- Job: edges the hand hole in the post of a solar tracker. Fitters reach through it to pull cables and tighten two earthing screws.
- Post: steel tube, 200 outside, 10 wall, hot-dip galvanised. The hole's centre is 1170 above the ground.
- The earthing screws sit on the far inside wall, 20 above and 20 below that centre, about 180 behind the opening. A hand with a spanner needs 90 clear.
- A flat cover with a 2 mm rubber gasket will be cut to suit the frame's face. It must come off and go back many times.
- Load: wind bends the post with 35 kN m at this height, from any direction, so the hole must not leave it weak.
- Outdoors, in rain.
- 300 a year.

A flat cover can't seal on a round post, and a bare hole weakens it. One ring solves both. I saw it from S355 tube, 120 outside and 10 wall, which leaves 100 clear for the hand, and weld it into the post.

It is 40 long. Its flat face stands 6 proud of the post's crest, and its inner end just passes the inside of the wall at the hole's sides. There it works as reinforcement: the hole takes about 1300 mm² out of the post's section, and the ring's two sides put back 2 x 10 x 40 = 800 mm².

The 10 mm rim is also the gasket's seat. Four blind M5 threads, 14 deep on a 110 circle, lie in the middle of it, so no screw opens a way for water into the post. They are plugged while the post is galvanised.

The part in FreeCAD (millimetres):

```python
"""Hand hole frame. The origin is the middle of its outer face, and z points level out of the post."""

import math

import FreeCAD as App
import Part
from FreeCAD import Vector

HAND_FRAME = (120, 10, 40)
HAND_TAP = (5, 14)
PITCH = {2: 0.4, 3: 0.5, 4: 0.7, 5: 0.8, 6: 1, 8: 1.25, 10: 1.5, 12: 1.75, 16: 2}


def around(circle, count, z=0, start=0):
    angles = [math.radians(start + 360 * k / count) for k in range(count)]
    return [Vector(circle / 2 * math.cos(a), circle / 2 * math.sin(a), z) for a in angles]


def drill(shape, spots, d, depth):
    return shape.cut([Part.makeCylinder(d / 2, depth, at - Vector(0, 0, depth)) for at in spots])


def drill_point(shape, spots, d, depth):
    """The cone that a twist drill leaves under a hole of that depth."""
    height = 0.3 * d
    return shape.cut([Part.makeCone(0, d / 2, height, at - Vector(0, 0, depth + height)) for at in spots])


def tap(shape, spots, d, depth):
    """Blind tapped holes, drilled two pitches deeper."""
    shape = drill(shape, spots, d, depth)
    return drill(shape, spots, round(d - PITCH[d], 1), depth + 2 * PITCH[d])


def jig_tap(shape, spots, d, depth):
    """Blind tapped holes that end in a twist drill's cone."""
    shape = tap(shape, spots, d, depth)
    return drill_point(shape, spots, round(d - PITCH[d], 1), depth + 2 * PITCH[d])


def ring(d, bore, height, z=0):
    outer = Part.makeCylinder(d / 2, height, Vector(0, 0, z))
    return outer.cut(Part.makeCylinder(bore / 2, height, Vector(0, 0, z)))


def hand_screws(z):
    return around(HAND_FRAME[0] - HAND_FRAME[1], 4, z, 45)


def hand_ring():
    return ring(HAND_FRAME[0], HAND_FRAME[0] - 2 * HAND_FRAME[1], HAND_FRAME[2], -HAND_FRAME[2])


result = jig_tap(hand_ring(), hand_screws(0), *HAND_TAP).removeSplitter()
Part.show(result)
```
